- Two-way button on top of a robot vacuum: pressed at the front it starts and stops, at the rear it sends the robot home. One finger works it with about 2 N.
- Datum: the centre of its tilt axis, which runs across the robot. Heights are from that axis.
- A fixed ring surrounds it, with a bore of 36.4 mm. Two slots in the ring, 2.6 wide, close over the axis at +1.3; saddles at −1.3 carry it from below. There is room out to 19.5 from the centre.
- Two rubber posts stand 10.5 ahead of and behind the axis. Free, they reach +3.1, and they should be lightly preloaded.
- Fixed stops lie 17 ahead and behind, with their tops at −1.55. Tilt wanted: 5 degrees each way.
- The lid round the ring lies at +4.5; the button should be level with it.
- Damp fingers and daylight. 300,000 a year.

A rocker on two trunnions gives both commands with one piece. I mould it in polycarbonate, which takes a gloss finish and is tough at the small trunnions.

It is a shallow cup with its top at +4.6 mm, a roof of 1.8 mm and a wall of about 1.5 mm. The wall ends at axis height, at a radius of 17.8 mm. It therefore meets the stops after asin(1.55 / 17.8) = 5 degrees.

At the top the radius is 17.7 mm, which leaves 0.5 mm to the ring. Tilting moves that edge outward by 4.6 × sin 5° − 17.7 × (1 − cos 5°) = 0.33 mm, so it never rubs.

The roof's underside lies at +2.8 mm, 0.3 mm below the free posts. They lift the button by the 0.1 mm of play over its trunnions and stay pressed by 0.2 mm, which takes up rattle. The trunnions are 2.4 mm thick and end 19.3 mm from the centre. The mould parts through them, so they need no slides. A groove 0.25 mm deep along the axis shows the finger where the halves meet.

The model, in FreeCAD:

```python
"""Button. Heights count from the floor under the robot: the tilt axis, the brief's datum, lies along x at z = 73. The front is at -y."""

import FreeCAD as App
import Part
from FreeCAD import Vector
from math import radians, tan


THIN = 1.8
DRAFT = 0.6  # degrees
LID_TOP = 77.5
BUTTON_R = 17.7
BUTTON_TOP = LID_TOP + 0.1
RING_R = 19.3
WELL_FLOOR = 68
TRUNNION_D = 2.4
TRUNNION_Z = 73
BUTTON_WALL = 1.4


def bar(x0, x1, width, z0, z1):
    """A round-ended bar along x, from z0 up to z1."""
    r = width / 2
    outline = Part.Wire([
        Part.LineSegment(Vector(x0, -r, z0), Vector(x1, -r, z0)).toShape(),
        Part.Arc(Vector(x1, -r, z0), Vector(x1 + r, 0, z0), Vector(x1, r, z0)).toShape(),
        Part.LineSegment(Vector(x1, r, z0), Vector(x0, r, z0)).toShape(),
        Part.Arc(Vector(x0, r, z0), Vector(x0 - r, 0, z0), Vector(x0, -r, z0)).toShape(),
    ])
    return Part.Face(outline).extrude(Vector(0, 0, z1 - z0))


def make_button():
    """A rocker: its front half starts and stops, its rear half sends the robot home."""
    trunnion = Part.makeCylinder(TRUNNION_D / 2, 2 * RING_R, Vector(-RING_R, 0, TRUNNION_Z), Vector(1, 0, 0))

    cap = Part.makeCone(BUTTON_R + 0.1, BUTTON_R, BUTTON_TOP - TRUNNION_Z, Vector(0, 0, TRUNNION_Z))
    rim = [e for e in cap.Edges if e.CenterOfMass.z > BUTTON_TOP - 0.01]
    cap = cap.makeFillet(0.6, rim)

    well_r = BUTTON_R - BUTTON_WALL
    well_depth = BUTTON_TOP - THIN - WELL_FLOOR
    well = Part.makeCone(well_r, well_r - well_depth * tan(radians(DRAFT)), well_depth, Vector(0, 0, WELL_FLOOR))

    groove = bar(-12.5, 12.5, 0.6, BUTTON_TOP - 0.25, BUTTON_TOP)

    return cap.fuse(trunnion).removeSplitter().cut(well).cut(groove).removeSplitter()


result = make_button()
Part.show(result)
```
